On the left leg of a powered walking trainer, this link joins the knee drive's output to a thigh of adjustable length: the knee axis must stand 370 to 490 mm from the hip in 5 mm steps, under 120 N m. At the knee axis the output has a 22 mm pilot, with seven M5 screws and a 5 mm dowel on a 40 mm circle. An 8 mm stop pin sweeps at 47 mm radius, from 47° ahead of straight down to 67° behind it, an optical switch reads the rim, and the inner face carries a 78 × 64 × 2.5 mm encoder ring and a 6 mm cable. The thigh's channel, 44.1 by 12.1 mm, spans 215 to 285 mm below the hip; at 299 mm a tongue 14 by 9.8 mm passes through, and two 3 mm pins 16 mm apart enter the inner face by 2.5 mm. We need 50 a year.

The channel sets the section, 44 by 12 mm. I mill it in 7075 from a laser blank, since both faces slide. The bar runs 258 mm up from the knee, so 53 mm still lie in the channel at 490.

The tongue needs 120 mm of travel plus its own 14, hence a slot of 134 by 10 mm. Beside it run 25 pairs of 3.1 mm holes, 3 mm deep, one for each length. A groove 7 by 7 mm takes the cable below the sliding face. At this weakened section 120 N m gives about 42 MPa (120,000 × 24.2 / 69,300).

The lower end is a disc of 54 mm radius, which leaves room for a closed slot round the stop pin. The slot's two ends stop the knee. A 5 mm rebate in the rim runs 4° past the travel each way and gives the switch its edges; it is too narrow for a finger. Encoder ring and screw heads sit in pockets in the inner face.

The model, in CadQuery:

```python
"""Left thigh bar. Origin on the knee axis at the outer face, X down the leg, Y to the rear, Z outward; THIGH_CLAMP_X counts from the hip."""

import math
import cadquery as cq

CLEAR = {2: 2.4, 2.5: 2.9, 3: 3.4, 4: 4.5, 5: 5.5, 6: 6.6, 8: 9}
DOWEL_SLIP = 5.05
THIGH_RANGE = (370, 490)  # hip to knee
KNEE_RANGE = (-2, 112)
BAR_W, BAR_T, DISC_R = 44, 12, 54
STOP_R = 47
STOP_D = 8
STOP_AT = 45
STOP_PLAY = 0.4
SIGHT_W, SIGHT_PAST = 5, 4  # rebate in the rim for the limit switch, too narrow for a finger; its width, and degrees past the travel
OUT_R, OUT_N, OUT_PILOT, HEAD_POCKET = 20, 8, 22, (54, 5.5)  # seven M5 and a dowel
RING_OD = 78
RING_T = 2.5
GROOVE_W, GROOVE_DEEP, GROOVE_Y = 7, 7, 15.5  # the looms are bedded in these with silicone
THIGH_BAR_L, THIGH_CLAMP_X, THIGH_SLOT_W = 258, 299, 10
NUT_L = 14
LOCK_HOLE = 3.1
LOCK_Y = 8
LOCK_STEP = 5
LOCK_LIFT = 3


def polar(r, angle):
    return r * math.cos(math.radians(angle)), r * math.sin(math.radians(angle))


def circle_of(r, count, start=0):
    return [polar(r, start + k * 360 / count) for k in range(count)]


def both_sides(half):
    """A symmetric outline from its half at positive second coordinate."""
    return [*half, *((a, -b) for a, b in reversed(half))]


def fan(start, end, reach=300):
    """A sector about the origin between two angles."""
    return [(0, 0), *(polar(reach, start + (end - start) * k / 6) for k in range(7))]


OUT_SCREWS = circle_of(OUT_R, OUT_N)[1:]
OUT_DOWEL = (OUT_R, 0)
TRAVEL = [end - STOP_AT for end in KNEE_RANGE]  # of the stop pin, from straight down toward the rear


def arc_slot(r, start, end, pin, play):
    """A slot in which a pin travels between two angles."""
    short = math.degrees(play / r)
    start, end = start + short, end - short
    middle = (start + end) / 2
    inner, outer = r - pin / 2 - play, r + pin / 2 + play
    return (
        cq.Workplane("XY")
        .moveTo(*polar(outer, start))
        .threePointArc(polar(outer, middle), polar(outer, end))
        .tangentArcPoint(polar(inner, end), relative=False)
        .threePointArc(polar(inner, middle), polar(inner, start))
        .tangentArcPoint(polar(outer, start), relative=False)
        .close()
        .extrude(-BAR_T)
    )


def pairs(xs, y):
    return [(x, s * y) for x in xs for s in (1, -1)]


THIGH_SLOT = (THIGH_CLAMP_X - THIGH_RANGE[1] - NUT_L / 2, THIGH_CLAMP_X - THIGH_RANGE[0] + NUT_L / 2)
# In the bar's inner face, a pair for each length.
LOCK_HOLES = pairs([THIGH_CLAMP_X - length for length in range(THIGH_RANGE[0], THIGH_RANGE[1] + 1, LOCK_STEP)], LOCK_Y)

outer_face = cq.Workplane("XY")
inner_face = cq.Workplane("XY", origin=(0, 0, -BAR_T))

# The disc that bolts to the drive's output, and the neck
neck = both_sides([(0, BAR_W / 2), (2 - THIGH_BAR_L, BAR_W / 2), (-THIGH_BAR_L, BAR_W / 2 - 2)])
neck_x = -math.sqrt(DISC_R**2 - (BAR_W / 2) ** 2)
bar = (
    cq.Workplane("XY")
    .circle(DISC_R)
    .extrude(-BAR_T)
    .union(cq.Workplane("XY").polyline(neck).close().extrude(-BAR_T))
    .edges("|Z")
    .edges(cq.selectors.BoxSelector((neck_x - 1, -BAR_W, -BAR_T), (neck_x + 1, BAR_W, 0)))
    .fillet(5)
)

# Stop slot and sight rebate
sight_rebate = (
    cq.Workplane("XY", origin=(0, 0, -BAR_T))
    .polyline(fan(TRAVEL[0] - SIGHT_PAST, TRAVEL[1] + SIGHT_PAST, DISC_R + 6))
    .close()
    .extrude(SIGHT_W)
    .cut(cq.Workplane("XY", origin=(0, 0, -BAR_T)).circle(STOP_R).extrude(SIGHT_W))
)
bar = bar.cut(arc_slot(STOP_R, *TRAVEL, STOP_D, STOP_PLAY)).cut(sight_rebate)

# Seat on the drive's output
bar = (
    bar.copyWorkplane(inner_face)
    .circle((RING_OD + 0.1) / 2)
    .cutBlind(RING_T)
    .copyWorkplane(inner_face)
    .circle(HEAD_POCKET[0] / 2)
    .cutBlind(HEAD_POCKET[1])
    .copyWorkplane(outer_face)
    .cskHole(OUT_PILOT, OUT_PILOT + 0.8, 90)
    .copyWorkplane(outer_face)
    .pushPoints(OUT_SCREWS)
    .hole(CLEAR[5])
    .copyWorkplane(outer_face)
    .pushPoints([OUT_DOWEL])
    .hole(DOWEL_SLIP)
)

# The loom's way
groove_start = -THIGH_BAR_L
groove_end = 3 - math.sqrt((RING_OD / 2 + GROOVE_W / 2) ** 2 - GROOVE_Y**2)
bar = (
    bar.copyWorkplane(inner_face)
    .pushPoints([((groove_start + groove_end) / 2, GROOVE_Y)])
    .slot2D(groove_end - groove_start + GROOVE_W, GROOVE_W)
    .cutBlind(GROOVE_DEEP)
)

# Length adjustment
bar = (
    bar.copyWorkplane(inner_face)
    .pushPoints([(sum(THIGH_SLOT) / 2, 0)])
    .slot2D(THIGH_SLOT[1] - THIGH_SLOT[0], THIGH_SLOT_W)
    .cutBlind(BAR_T)
    .copyWorkplane(inner_face)
    .pushPoints(LOCK_HOLES)
    .circle(LOCK_HOLE / 2)
    .cutBlind(LOCK_LIFT)
)

result = bar
```
